One knob on the elbow of an indicator stand locks its arm. This bolt turns the knob's pull into a push on a rod in the lower arm. Distances are from the rod's axis, positive toward the knob.

- Arm's cross bore: 11 mm, open at −7.1. The bolt slides in it and must not stick out.
- Rod: 6 mm in diameter, square to the bolt. Its slanted end will be cut to match the bolt; it crosses the rod's axis 4.6 mm from the bolt's, and its tip reaches in to 3.8.
- Past the elbow, a sleeve with a 5.2 mm bore runs from 11.0 to 27.5. Bolt and sleeve must never touch.
- Knob thread: M5 x 0.8, 12 mm deep, from 29.0.
- Pull 3,000 N. The rod must get at least as much at friction of 0.1, and must let go when the knob is loosened.
- The bolt must not turn with the knob.
- 4,000 a year.

A wedge does the turning of force, and its angle has two limits. At friction of 0.1 on every sliding face, a ramp θ from the bolt's axis gives 3,000 / tan(θ + 11.4°). Above about 33 degrees the rod gets too little; below about 11 the ramp sticks. I take 30 degrees, for 3,400 N.

The ramp is a flat milled into a 10.95 mm slider. The rod's flat end lies on it and so keeps the bolt from turning. The notch's floor is 3.4 mm from the axis, 0.4 under the rod's tip, so only the ramp carries. It runs on for 3.8 mm, which gives the bolt room to back off.

The slider reaches from −7 to 7.5, and that leaves 3.5 mm to the sleeve. Beyond it an M5 shank runs to 39 mm, 10 mm into the knob. The pull makes 3,000 / 14.2 = 211 MPa in the thread. I turn the bolt from 42CrMo4, mill the ramp, harden and temper it, and grind the slider.

CAD program (FreeCAD, mm):

```python
"""Draw bolt."""

from math import radians, sqrt, tan
import FreeCAD as App
import Part
from FreeCAD import Vector

EDGE = 0.3


class Lower:
    """The ramp for the lower arm's rod."""
    ramp_angle = 30


SLIDER_D = 10.95
RAMP_AT = 4.6
RAMP_FLOOR = 3.4
RAMP_FLOOR_L = 3.8
BOLT_D = 5
BOLT_BACK = 7
BOLT_TIP = 39
SLIDER_IN = 7.5


def ramp_point(j, x):
    """Where along the bolt a ramp that rises toward +Z stands x from the axis; ramp() turns the sign for one that rises toward -Z."""
    return (x - RAMP_AT) / tan(radians(j.ramp_angle))


def ramp(j, way):
    """The notch that takes a rod's tip; its flat ramp rises toward way * Z."""
    foot, top = ramp_point(j, RAMP_FLOOR), ramp_point(j, SLIDER_D)
    outline = [(RAMP_FLOOR, foot), (SLIDER_D, top), (SLIDER_D, foot - RAMP_FLOOR_L), (RAMP_FLOOR, foot - RAMP_FLOOR_L)]
    corner = Vector(RAMP_FLOOR, 0, way * (foot - RAMP_FLOOR_L))
    points = [Vector(x, -SLIDER_D, way * z) for x, z in outline]
    notch = Part.Face(Part.makePolygon(points + points[:1])).extrude(Vector(0, 2 * SLIDER_D, 0))
    edge = min(notch.Edges, key=lambda e: e.CenterOfMass.distanceToPoint(corner))
    return notch.makeFillet(0.5, [edge])


r, head = BOLT_D / 2, SLIDER_D / 2
neck = Part.Arc(
    Vector(r + 0.6, 0, SLIDER_IN),
    Vector(r + 0.6 - 0.6 / sqrt(2), 0, SLIDER_IN + 0.6 - 0.6 / sqrt(2)),
    Vector(r, 0, SLIDER_IN + 0.6),
).toShape()
outline = Part.makePolygon([
    Vector(r, 0, SLIDER_IN + 0.6),
    Vector(r, 0, BOLT_TIP - 0.6),
    Vector(r - 0.6, 0, BOLT_TIP),
    Vector(0, 0, BOLT_TIP),
    Vector(0, 0, -BOLT_BACK),
    Vector(head - EDGE, 0, -BOLT_BACK),
    Vector(head, 0, EDGE - BOLT_BACK),
    Vector(head, 0, SLIDER_IN - EDGE),
    Vector(head - EDGE, 0, SLIDER_IN),
    Vector(r + 0.6, 0, SLIDER_IN),
])
profile = Part.Face(Part.Wire(outline.Edges + [neck]))
bolt = profile.revolve(Vector(0, 0, 0), Vector(0, 0, 1), 360).cut(ramp(Lower, -1))

result = bolt
Part.show(result)
```
